- Carries one pivot of a mower's tilting side frame, and the pin that limits the tilt.
- Datum: pivot axis, level and along the mower, 39 mm above a flat aluminium deck 4 mm thick. The deck may be drilled and is reachable from below. Its flat ends 12 mm outboard of the axis.
- Second pin: parallel, same height, 50 mm inboard.
- Both pins are 11.95 mm, headed at one end and clipped at the other.
- Arm between the supports: 14 mm wide over its bushes, within 0.5 mm. It swings 8 degrees each way, runs out at both ends, and its tail dips to 30.5 mm below the axis.
- Loads: 380 N along the pins when a caster meets a kerb, 230 N across them, 250 N on the second pin.
- Wet grass and grit.
- 1,600 a year.

Both pins need support on each side of the arm, in line. One U section gives that: its cheeks can't be fitted askew, and each 12 mm eye is drilled and reamed through both at once.

The slot is 15 mm wide, which leaves 0.5 mm beside the widest arm, and flares by 1 mm a side at its mouth. The floor is 6 mm thick, so its top lies 33 mm below the axis and the tail passes 2.5 mm above it. The length is 74 mm: 50 mm between the eyes and 12 mm beyond each, which ends just where the deck's flat does.

The cheeks are 12 mm thick, so four M6 threads fit in their feet with 3 mm of metal either side. If one cheek takes the 380 N, a strip 24 mm wide sees 380 x 33 / 576 = 22 MPa, a small part of what 6063-T6 bears.

At 1,600 a year an extruded bar, sawn to length, leaves only holes to machine.

CAD program (build123d, mm):

```python
"""Hinge clevis. A length of extruded U, x across it, y up from its eyes and z along it from midway between them, 25 mm inboard of the pivot axis; each eye is reamed through both cheeks."""

import math
from build123d import *

SUB = Mode.SUBTRACT
PITCH = {3: 0.5, 4: 0.7, 5: 0.8, 6: 1, 8: 1.25}  # metric coarse threads
SIDES = (-1, 1)  # left, right
HINGE_Z = 198
DECK_Z, DECK_T = 155, 4
DECK_TOP = DECK_Z + DECK_T
STOP_ARM = 50
CLEVIS_SCREW = 12
CLEVIS_GAP, CLEVIS_CHEEK, CLEVIS_BASE, CLEVIS_END = 15, 12, 6, 12  # an arm with its bushes is 14 wide, on plate of +-0.5
CLEVIS_HALF = CLEVIS_GAP / 2 + CLEVIS_CHEEK


def corners(points, inset=0):
    """Start, middle and end of the arc at each corner (x, y, radius) of a polygon, moved inward by inset."""
    spots = [Vector(*p[:2]) for p in points]
    hand = math.copysign(1, sum(a.cross(b).Z for a, b in zip(spots, spots[1:] + spots[:1])))
    arcs = []
    for k, spot in enumerate(spots):
        come, go = (spot - spots[k - 1]).normalized(), (spots[(k + 1) % len(spots)] - spot).normalized()
        turn = math.atan2(come.cross(go).Z, come.dot(go))
        inward = Vector(0, 0, hand).cross(come + go).normalized()
        spot = spot + inward * (inset / math.cos(turn / 2))
        radius = max(points[k][2] - inset * math.copysign(1, hand * turn), 0.5) if len(points[k]) > 2 and points[k][2] else 0
        back = radius * abs(math.tan(turn / 2))
        arcs.append((spot - come * back, spot + (go - come).normalized() * (radius / math.cos(turn / 2) - radius), spot + go * back))
    return arcs


def outline(points, inset=0, height=0):
    """A closed wire round a polygon with rounded corners; height is a number or a function of x."""
    arcs = [[Vector(p.X, p.Y, height(p.X) if callable(height) else height) for p in arc] for arc in corners(points, inset)]
    edges = []
    for arc, after in zip(arcs, arcs[1:] + arcs[:1]):
        if (arc[0] - arc[2]).length > 1e-6:
            edges.append(Edge.make_three_point_arc(*arc))
        edges.append(Edge.make_line(arc[2], after[0]))
    return Wire(edges)


def turned(profile):
    """A body of revolution about z from its half section (diameter, z)."""
    with BuildPart() as part:
        with BuildSketch(Plane.XZ):
            add(Face(outline([(p[0] / 2, *p[1:]) for p in profile])))
        revolve(axis=Axis.Z)
    return part.part


def solid(outside):
    return [(0, outside[0][1]), *outside, (0, outside[-1][1])]


def tap_drill(d, depth):
    """Diameter and depth of the hole that is drilled for a blind thread."""
    return d - PITCH[d], depth + 3 * PITCH[d]


def tapped(d, depth):
    """A blind tapped hole down from z = 0."""
    core, deep = tap_drill(d, depth)
    return turned([(0, 0), (d, 0), (d, -depth), (core, -depth), (core, -deep), (0, -deep - 0.3 * core)])


CLEVIS_SCREWS = [(e * (CLEVIS_GAP + CLEVIS_CHEEK) / 2, s * CLEVIS_SCREW) for e in SIDES for s in SIDES]
ARM_FOOT = DECK_TOP - HINGE_Z
CLEVIS_L, CLEVIS_EYES = STOP_ARM + 2 * CLEVIS_END, [s * STOP_ARM / 2 for s in SIDES]
CLEVIS_SIDE = [(CLEVIS_HALF, ARM_FOOT, 1), (CLEVIS_HALF, CLEVIS_END, 2), (CLEVIS_GAP / 2 + 1, CLEVIS_END, 0.5), (CLEVIS_GAP / 2, CLEVIS_END - 3, 2), (CLEVIS_GAP / 2, ARM_FOOT + CLEVIS_BASE, 1)]
CLEVIS_SECTION = [*CLEVIS_SIDE, *((-x, y, r) for x, y, r in reversed(CLEVIS_SIDE))]

with BuildPart() as part:
    with BuildSketch():
        add(Face(outline(CLEVIS_SECTION)))
    extrude(amount=CLEVIS_L / 2, both=True)
    with Locations(*(Pos(-CLEVIS_HALF, 0, z) * Rot(0, 90, 0) for z in CLEVIS_EYES)):
        add(turned(solid([(13, 0), (12, 0.5), (12, 2 * CLEVIS_HALF)])), mode=SUB)
    with Locations(*(Pos(x, ARM_FOOT, z) * Rot(90, 0, 0) for x, z in CLEVIS_SCREWS)):
        add(tapped(6, 14), mode=SUB)

result = part.part
```
